- Fills the top of a tubular drone leg so that its cross bolts can be tightened.
- Leg: phenolic tube, 13 mm outside and 10 mm bore, open at the top.
- Datum: the tube's top end. Two parallel M3 bolts cross the axis, 5 and 28 mm down.
- Each bolt squeezes the tube with about 830 N, through seats 6 mm wide and 31 mm long on both sides.
- It goes in from the top and must stay in place for the leg's life.
- Temperature 10 to 35 °C. Four needed a year.

A thin phenolic tube would crack if two bolts pulled its sides together, so the bore needs a solid core there. The squeeze is 2 x 830 N over roughly 6 x 31 mm, about 9 MPa, which printed PETG takes at room temperature.

The plug is 9.7 mm in diameter. That leaves 0.15 mm all round for epoxy, which bonds it and fills the gap so that the tube bears on it. It is 34 mm long: flush with the tube's top and 6 mm past the lower bolt.

Two 3.4 mm cross holes match the leg's. A 0.6 mm chamfer at the lower end leads it into the bore. It prints standing on its plain top end, so the bolts press along the layers and don't pull them apart.

The model, in FreeCAD:

```python
"""Leg plug. Its origin is on the upper bolt's axis, 5 mm below the tube's top end; z points up the tube."""

import FreeCAD as App
import Part
from FreeCAD import Vector

M3_CLEAR = 3.4
LEG_PITCH = 23
LEG_HEAD = 5  # above the upper bolt
LEG_PLUG_D, LEG_PLUG_L = 9.7, 34

bottom = LEG_HEAD - LEG_PLUG_L
plug = Part.makeCylinder(LEG_PLUG_D / 2, LEG_PLUG_L, Vector(0, 0, bottom))
plug = plug.makeChamfer(0.6, [e for e in plug.Edges if abs(e.CenterOfMass.z - bottom) < 0.01])
for z in (0, -LEG_PITCH):
    plug = plug.cut(Part.makeCylinder(M3_CLEAR / 2, 2 * LEG_PLUG_D, Vector(0, -LEG_PLUG_D, z), Vector(0, 1, 0)))

result = plug
Part.show(result)
```
